Two corrugated hoses carry leads and tubes to a moving, heated table. Each needs an end piece that joins it to the table's aluminium side, and both ends are to be the same part.

The side face is flat. Its two entry bores are 16 mm in diameter and 56 mm deep, level with each other and 60 mm apart. The face reaches 20 mm above their axes and 23 mm below. The hose is 24 mm across outside and is glued in; give it about 20 mm of hold.

A silicone sleeve lines the way for the leads. It is 12.3 mm outside, 67 mm long, and runs through the part to the hose's end. The part must grip it.

The hose drags as the table is moved by hand; allow a pull of 50 N. The area is warm but not hot. We use 120 a year.

This is a stepped tube, so it is turned from aluminium bar, the same metal as the table's side.

A spigot of 15.95 mm enters the 16 mm bore by 11 mm and is bonded. Its surface of π x 16 x 11 = 550 mm² sees 0.09 MPa from a 50 N pull. The body behind it is 28 mm in diameter and 30 long; its shoulder lies on the flat face and takes the hose's sideways drag. It stays within the face above and below, with 32 mm between the two bodies.

The hose goes 20 mm into a socket of 24.1 mm, which leaves a wall of nearly 2 mm, and stops on a step. From there a 12 mm bore runs on through body and spigot for 21 mm. It squeezes the 12.3 mm sleeve and so holds it, and the sleeve keeps the leads off the metal edges.

CAD program (build123d, mm):

```python
"""Hose stub."""

from build123d import *

HOSE_D = 24
HOSE_SEAT = 10


def outline(corners):
    """A sketch through corners (u, v), rounded where a corner is (u, v, radius)."""
    with BuildSketch() as sketch:
        area = sum(a[0] * b[1] - a[1] * b[0] for a, b in zip(corners, corners[1:] + corners[:1]))
        Polygon(*[c[:2] for c in (corners if area > 0 else corners[::-1])], align=None)
        for u, v, radius in (c for c in corners if len(c) == 3 and c[2]):
            fillet(sketch.vertices().sort_by_distance((u, v, 0))[0], radius)
    return sketch.sketch


def turned(start, outside, inside=(), edge=0.5):
    """Revolves steps of (diameter, length) about z, outside and inside both from start, with the corners chamfered."""
    def stair(steps):
        z, points = start, []
        for d, length in steps:
            points += [(d / 2, z), (d / 2, z + length)]
            z += length
        return points

    total = sum(length for _, length in outside)
    rest = total - sum(length for _, length in inside)
    corners, points = stair(outside) + stair([*inside, (0, rest)] if rest > 1e-6 else inside)[::-1], []
    for k, corner in enumerate(corners):
        here = Vector(corner)
        back, on = Vector(corners[k - 1]) - here, Vector(corners[(k + 1) % len(corners)]) - here
        if edge and on.cross(back).Z > 0 and corner[0] > 1.5 and min(back.length, on.length) > 2.2 * edge:
            points += [tuple(here + way.normalized() * edge)[:2] for way in (back, on)]
        else:
            points.append(corner)
    revolve(Plane.XZ * outline(points), Axis.Z)


with BuildPart() as stub:
    turned(-11, [(15.95, 11), (28, 30)], [(12, 11 + HOSE_SEAT), (HOSE_D + 0.1, 30 - HOSE_SEAT)])  # the hose is glued into its socket

result = stub.part
```
